Signal wires enter a switch cabinet through its floor and end on a row of rail terminals beside the right wall. This bracket holds their rail off that wall.

- Wall: flat steel, 1.2 mm thick. Its outside must stay free of screws and holes.
- Rail: 35 × 7.5 mm hat rail, 125 mm long, level, with a base 27 mm wide. Two M4 screws hold it, 50 mm to either side of its middle, and reach 5 mm past the rail's seat.
- The rail is screwed on from inside the cabinet, with no access behind it.
- The rail must be earthed to the cabinet through this bracket.
- Load: a screwdriver pressed on any terminal with 50 N.
- Indoors, -20 to +50 °C.
- One per cabinet, 500 a year.

A flat strip on the wall would leave no room for the screw ends, which reach 5 mm behind the rail. The bracket is therefore a top-hat section: two feet spot welded to the wall, with no hole through it, and a raised crown for the rail. The crown stands 16 mm high, so 14 mm stays free behind it.

It is 2 mm DC01, laser cut and folded four times, the feet first. The crown is 32 mm wide, with 24 mm flat between its bends under the rail's 27 mm base, and 130 mm long, so it backs the rail's whole length. Two 5.4 mm holes at 100 mm take pressed-in M4 nuts, because nobody can hold a loose nut there.

A 50 N push midway between the crown's sides, shared by only 30 mm of its length, gives 50 × 28 / 4 / (30 × 2² / 6) = 18 MPa.

The bracket is powder coated with the cabinet. The crown's face and the nuts are masked, so that the rail earths through bare metal.

CAD program (CadQuery, mm):

```python
"""Terminal bracket. Carries the signal terminals"""

import cadquery as cq

SADDLE_T = 2
SADDLE_HAT = (32, 16, 16)
SIGNAL_RAIL_SCREWS = (-50, 50)
LEDGE_L = 130
CLINCH = {4: (5.4, 7.9, 2), 5: (6.4, 8.7, 2), 6: (8.7, 11, 4)}  # hole, body, height; clinched parts are drawn without their serrations


def hat(crown, height, foot, t, length):
    """Top-hat section that stands on its feet, each bend with an inside radius of t."""
    outer = crown / 2
    inner = outer - t
    bend = 2 * t  # outside radius
    return (
        cq.Workplane("YZ")
        .moveTo(0, height - t)
        .lineTo(inner - t, height - t)
        .tangentArcPoint((inner, height - bend), relative=False)
        .lineTo(inner, bend)
        .tangentArcPoint((inner + bend, 0), relative=False)
        .lineTo(outer + foot, 0)
        .lineTo(outer + foot, t)
        .lineTo(outer + t, t)
        .tangentArcPoint((outer, bend), relative=False)
        .lineTo(outer, height - bend)
        .tangentArcPoint((outer - bend, height), relative=False)
        .lineTo(0, height)
        .mirrorY()
        .extrude(length / 2, both=True)
    )


bracket = (
    hat(*SADDLE_HAT, SADDLE_T, LEDGE_L)
    .faces(">Z")
    .workplane(origin=(0, 0, 0))
    .pushPoints([(x, 0) for x in SIGNAL_RAIL_SCREWS])
    .hole(CLINCH[4][0])
)

result = bracket
```
